- Holds a control box's lid shut against its foam seal when a key is turned by 90 degrees, anticlockwise seen from above.
- It sits on the 8 mm square end of a bought lock in the lid.
- From the lock's axis, the box's fixed rim starts 38 mm away, and the wall behind it is 45.5 mm away. The bend between the two has an inner radius of 2 mm. Nothing else stands in the way of the swing.
- With the lid shut, the rim's underside is level with this part's upper face.
- The foam starts 5 mm thick and must end at 3 mm, so turning the key has to pull the lid down by 2 mm.
- Opened often, sometimes in the rain. 120 pieces a year.

The foam holds the lid 2 mm too high when the key starts to turn, so a plain flat tongue would run into the rim's edge. This one has a ramp on its leading edge. The ramp rises 3.5 mm at 15 degrees, from 0.5 mm thick to the full 4 mm. The rounded corner goes under the rim first, where the ramp is 1.1 mm thick, so the tongue slips in with 0.9 mm to spare and then draws the lid down.

The tongue is 20 mm wide and reaches 43 mm from the axis, so 5 mm of it lies under the rim. With 6 mm corner radii it sweeps a circle of about 43.2 mm, which clears the wall by 2.3 mm. The bend between rim and wall starts 43.5 mm from the axis, and the tongue stays 0.3 mm short of that too. If it were 1 mm longer, the tip's sharp upper edge would run into the bend by 0.06 mm.

It is laser-cut from 4 mm S355, with an 8.2 mm square hole that slides over the lock's end. The ramp is ground afterwards, and zinc plating protects the cut edges from rain.

The model, in build123d:

```python
"""Lock cam."""

import math
from build123d import *

CAM_L, CAM_W, CAM_T, CAM_SQUARE, CAM_EDGE, CAM_RAMP = 43, 20, 4, 8, 0.5, 15      # its tip stays short of the bend behind the rim


def polar(r, degrees, centre=(0, 0)):
    return centre[0] + r * math.cos(math.radians(degrees)), centre[1] + r * math.sin(math.radians(degrees))


def cam_outline():
    with BuildSketch() as face:
        with Locations((-CAM_W / 2, 0)):
            RectangleRounded(CAM_L + CAM_W / 2, CAM_W, 6, align=(Align.MIN, Align.CENTER))
        Rectangle(CAM_SQUARE + 0.2, CAM_SQUARE + 0.2, mode=Mode.SUBTRACT)
    return face.sketch


with BuildPart() as cam:
    extrude(cam_outline(), CAM_T)
    split(bisect_by=Plane((0, CAM_W / 2, CAM_EDGE), z_dir=(0, *polar(1, 90 - CAM_RAMP))), keep=Keep.BOTTOM)

result = cam.part
```
